The top of a vacuum chuck: wafers and glass panels of up to 10 kg lie on this plate, and it holds them flat. One per machine, 12 a year.

Work is centred on it: wafers of 50.8, 76.2, 100, 125, 150, 200 and 300 mm, and four panel formats from 320 × 320 to 400 × 600. Each size adds one zone to the smaller ones.

The plate is bonded to a flat body, 408 × 648. From the centre, x across and y along, the body has eleven 2.5 mm vacuum ports on x = 0, at y = 20, −32.5, 45, −57.5, 70, −95, 140, −155, −195, −230 and −295. Each feeds one zone at 300 mbar absolute.

The zone at −155 must lose its vacuum unless a panel covers it, so that its switch tells panels from wafers.

Three screws hold the body, at (±145, −262) and (0, 180). They must stay reachable from above, under 16 mm plugs. Clean room; only this plate touches the work.

Eleven zones have to lie inside eleven outlines, so I cut them as closed grooves in the underside: seven rings for wafers, four rounded frames for panels. Bonding to the body seals them from below, and each passes over its own port.

The rings have radii of 20 to 140 mm. Each groove stays at least 3.5 mm inside its wafer's round edge, so a wafer without a long flat covers every zone that it uses.

The plate is 420 × 660, which leaves 10 and 30 mm round the largest panel. It is milled from 6061 aluminium, 5 thick; grooves 3 wide and 2 deep leave 3 mm above them. The top is hard anodised and lapped, as it alone touches the work. Not drawn are the fine suction holes from each groove to the top.

One 2.5 mm hole opens the smallest frame to the room unless a panel covers it. Three reamed 16 mm bores for the plugs lie between the grooves, so they cut no zone.

The model, in FreeCAD:

```python
"""Chuck plate."""

import FreeCAD as App
import Part
from FreeCAD import Vector

MEMBRANES = [(-145, -262), (145, -262), (0, 180)]  # the body's three seats, each under its screw; the rear one lies further in, which lessens the chuck's sag
CHUCK_W = 420
CHUCK_L = 660
CHUCK_T = 5
PLUG_D = 16
RING_ZONES = (20, 32.5, 45, 57.5, 70, 95, 140)  # radii under wafers of 50.8 to 300
FRAME_ZONES = ((155, 155), (168, 195), (180, 230), (192, 295))  # half sizes under panels
ZONE_W = 3
ZONE_DEPTH = 2
ZONE_R = 10


def about(size, middle=0):
    return middle - size / 2, middle + size / 2


def block(x, y, z, r):
    """A block between limits; its upright edges have the radius r."""
    box = Part.makeBox(x[1] - x[0], y[1] - y[0], z[1] - z[0], Vector(x[0], y[0], z[0]))
    upright = [e for e in box.Edges if abs(e.CenterOfMass.z - sum(z) / 2) < 1e-6]
    return box.makeFillet(r, upright)


def holes(shape, points, d, depth):
    return shape.cut([Part.makeCylinder(d / 2, depth, Vector(*point)) for point in points])


def reamed(shape, points, d, depth):
    """H7."""
    return holes(shape, points, d, depth)


# Each zone's groove reaches the top through a row of suction holes, which are left undrawn
plate = block(about(CHUCK_W), about(CHUCK_L), (0, CHUCK_T), 2)
grooves = []
for x, y in FRAME_ZONES:
    outer = block(about(2 * x + ZONE_W), about(2 * y + ZONE_W), (0, ZONE_DEPTH), ZONE_R + ZONE_W / 2)
    inner = block(about(2 * x - ZONE_W), about(2 * y - ZONE_W), (0, ZONE_DEPTH), ZONE_R - ZONE_W / 2)
    grooves.append(outer.cut(inner))
for r in RING_ZONES:
    outer = Part.makeCylinder(r + ZONE_W / 2, ZONE_DEPTH)
    inner = Part.makeCylinder(r - ZONE_W / 2, ZONE_DEPTH)
    grooves.append(outer.cut(inner))
plate = plate.cut(grooves)
plate = reamed(plate, [(x, y, 0) for x, y in MEMBRANES], PLUG_D, CHUCK_T)
plate = holes(plate, [(-66, -FRAME_ZONES[0][1], 0)], 2.5, CHUCK_T)  # leaks unless a panel lies on it

result = plate
Part.show(result)
```
